Short shaft wanted for the drive box of a cloth clamp. Inside the box a crank rocks it through 85 degrees, and outside it swings the arm that presses the cloth down.

Axial positions from the outside of the box wall next to the arm, positive into the box: the arm's hub lies from −13 to −1, one bush from 2 to 12, the crank's hub from 12.2 to 24.2, and a second bush from 40 to 50. The bushes are sintered bronze with a 20.04 mm bore, and both hubs are bored 20 mm. The hubs are 34 mm across and may be drilled at any angle you ask for.

Torque reaches 14.5 N m if one end of the clamp takes everything. The arm must never slip against the crank, since the pad's height depends on it. One stroke each way per shade, a shade every 45 s. Quantity is 80 a year.

Slip is the risk here, so the torque goes through cross pins and not through clamping screws. Two 6 mm holes pass right through the shaft, at −7 and 18.2 mm, in the middle of each hub. At 14.5 N m a pin carries 14500 / 20 = 725 N at each side of the shaft, little for a 6 mm spring pin.

Both holes run in the same direction. They can be drilled in one clamping, and the angle between arm and crank is set by the holes in the hubs.

The shaft is a plain 20 mm bar of C45, 63 mm long, from the arm's outer face to the end of the second bush. It has no shoulders, because the pinned hubs hold it endwise. Plain torsion is 16 × 14500 / (π × 20³) = 9 MPa, so the cross holes leave plenty in hand. The ends have 0.5 mm chamfers to enter the bushes.

The part in CadQuery (millimetres):

```python
"""Arm shaft. z = 0 lies on the outside of the box wall next to the arm, and +z runs into the box; both cross holes run along y."""

import cadquery as cq

GAP = 0.2
CLAMP_SHAFT = 20
BOX_BACK = 12
BOX_CUP = 38
CRANK_WIDTH = 12
ARM = 12


def shaft(d, start, end, edge=0.5):
    return (
        cq.Workplane("XY", origin=(0, 0, start))
        .circle(d / 2)
        .extrude(end - start)
        .edges("%CIRCLE")
        .chamfer(edge)
    )


piece = (
    shaft(CLAMP_SHAFT, -ARM - 1, BOX_BACK + BOX_CUP)
    .copyWorkplane(cq.Workplane("XZ"))
    .pushPoints([(0, -1 - ARM / 2), (0, BOX_BACK + GAP + CRANK_WIDTH / 2)])
    .circle(6 / 2)
    .cutThruAll()
)

result = piece
```
